- Drives the tilt axis of a robot's wrist through a right-angle pair.
- Datum: the apex where both gear axes cross; distances run back along the pinion's axis.
- Mate: a 34-tooth, module 3 bevel wheel at 90°, to turn 1.7 times slower.
- Carried by two ball bearings, 40 x 62 x 12 mm, at 60 to 72 and 180 to 192 mm.
- Driven by a sleeve shrunk on a 40 mm diameter, 198 to 224 mm.
- A second shaft turns inside. Its bearings are 28 mm outside at 42 to 49 mm and 32 mm at 153 to 160 mm. It is 18.5 mm thick between them, and carries a 30 mm sleeve from 162 to 218 mm.
- That shaft's own gear has a 26 mm hub reaching back to 41 mm.
- 46 N m peak at 1,700 rpm, in grease. Teeth can't be ground after hardening.
- 3,000 a year.

A ratio of 1.7 against 34 teeth gives 20. With a 14 mm face the mean radius is 26.5 mm, so 46 N m makes 1.74 kN on the teeth and about 140 MPa at their roots. Case-hardened 16MnCr5 carries that and resists wear.

Gear and shank are one piece, turned and then tooth-milled, so no joint stands between the teeth and their bearings. A 46 mm shoulder at 60 mm seats the front bearing. A circlip groove at 192 mm holds the rear one.

The bore follows the shaft inside: 28 mm for its first bearing, 25 mm between, and 32 mm from 153 mm back, which takes the second bearing and clears the 30 mm sleeve by 1 mm. The thinnest wall, 2.7 mm, is under the circlip groove, where the torque makes only about 10 MPa. Each tooth gap is 0.08 mm wide of nominal, to cover distortion in the quench.

The model, in CadQuery:

```python
"""J5 bevel pinion."""

from math import acos, atan2, cos, hypot, pi, radians, sin, tan
import cadquery as cq

PLAY, GRIP = 0.04, 0.01  # of the bore behind the second inner bearing's seat; interference of a bearing ring that turns
MODULE, TEETH, MATE, FACE, HUB, BACK = 3, 20, 34, 14, 46, 60  # back: from the apex to the hub's end
BACKLASH = 0.16  # of every pair; it covers the quench. The shop has no gear grinder, so the hardened flanks are only polished
OUTSIDE = [(40 + GRIP, 224)]
INSIDE = [(28 - GRIP, 49), (25, 153), (32 - GRIP, 161), (32 + PLAY, 224)]
CIRCLIP = (37.5, 192, 1.85)  # groove for DIN 471 40: diameter, z, width


def ring(bore, d, start, end):
    return cq.Workplane("XY", origin=(0, 0, start)).circle(d / 2).circle(bore / 2).extrude(end - start)


def stairs(steps, way, start=0, chamfer=0.5):
    """(radius, z) along turned steps, with a lead-in on each edge; way is 1 outside and -1 in a bore."""
    points = []
    for k, (d, end) in enumerate(steps):
        r, broken = d / 2, d / 2 - way * chamfer
        first = k == 0 or way * (d - steps[k - 1][0]) > 2 * chamfer
        last = k == len(steps) - 1 or way * (d - steps[k + 1][0]) > 2 * chamfer
        points += [(broken, start), (r, start + chamfer)] if first else [(r, start)]
        points += [(r, end - chamfer), (broken, end)] if last else [(r, end)]
        start = end
    return points


def gap_angle(module, teeth, r, backlash):
    """Half the angle of a tooth gap of a 20 degree involute gear, at the radius r."""
    pitch = module * teeth / 2
    pressure = acos(min(pitch * cos(radians(20)) / r, 1))
    return (pi * module + backlash) / (4 * pitch) + tan(pressure) - pressure - tan(radians(20)) + radians(20)


def gap_flank(module, teeth, backlash=BACKLASH):
    """Half a tooth gap: (radius, angle from the gap's middle), from the root to past the tip."""
    pitch = module * teeth / 2
    base, root, tip = pitch * cos(radians(20)), pitch - 1.25 * module, pitch + 1.1 * module
    start = max(base, root + 0.2 * module)
    return [(r, gap_angle(module, teeth, r, backlash)) for r in (root, start, (start + tip) / 2, tip)]


def bevel_cone():
    """Pitch angle, cone distance, and the small end's share of the large end."""
    distance = MODULE * hypot(TEETH, MATE) / 2
    return atan2(TEETH, MATE), distance, 1 - FACE / distance


def on_back_cone(height, share=1):
    """(radius, z) of a point so far above the pitch cone; the apex is the origin."""
    cone, distance, _ = bevel_cone()
    return share * (distance * sin(cone) + height * cos(cone)), share * (distance * cos(cone) - height * sin(cone))


def bevel_flank():
    """Half a gap at the large end, after Tredgold: (height above the pitch cone, half width)."""
    teeth = TEETH / cos(bevel_cone()[0])
    return [(r * cos(a) - MODULE * teeth / 2, r * sin(a)) for r, a in gap_flank(MODULE, teeth)]


def bevel_gaps():
    cone, _, small = bevel_cone()

    def end(share):
        x, z = on_back_cone(0, share)
        plane = cq.Plane(origin=(x, 0, z), xDir=(cos(cone), 0, -sin(cone)), normal=(sin(cone), 0, cos(cone)))
        root, start, middle, tip = [(h * share, w * share) for h, w in bevel_flank()]
        return (
            cq.Workplane(plane)
            .moveTo(*root)
            .lineTo(*start)
            .threePointArc(middle, tip)
            .lineTo(tip[0], -tip[1])
            .threePointArc((middle[0], -middle[1]), (start[0], -start[1]))
            .lineTo(root[0], -root[1])
            .close()
            .val()
        )

    gap = cq.Solid.makeLoft([end(small - 0.03), end(1.03)], True)
    turns = [360 * (k + 0.5) / TEETH for k in range(TEETH)]
    return cq.Workplane("XY").newObject([gap.moved(cq.Location((0, 0, 0), (0, 0, 1), turn)) for turn in turns])


def bevel_rim():
    """A bevel gear's blank from the tip of the small end over the large end to the hub."""
    small, heel = bevel_cone()[2], on_back_cone(-2 * MODULE)
    return [on_back_cone(MODULE, small), on_back_cone(MODULE), heel, (HUB / 2, heel[1])]


def bevel_dish(floor):
    """The hollow in front of the teeth, down to the face at z = floor."""
    small = bevel_cone()[2]
    tip, root = on_back_cone(MODULE, small), on_back_cone(-1.4 * MODULE, small)
    return (tip[0] + (root[0] - tip[0]) * (floor - tip[1]) / (root[1] - tip[1]), floor)


outer = [*bevel_rim(), (HUB / 2, BACK), (OUTSIDE[0][0] / 2, BACK), *stairs(OUTSIDE, 1, BACK)[2:]]
inner = [bevel_dish(40), *stairs(INSIDE, -1, 40)]

result = (
    cq.Workplane("XZ")
    .polyline(outer + inner[::-1])
    .close()
    .revolve(360, (0, 0, 0), (0, 1, 0))
    .cut(bevel_gaps())
    .cut(ring(CIRCLIP[0], 42, CIRCLIP[1], CIRCLIP[1] + CIRCLIP[2]))
)
```
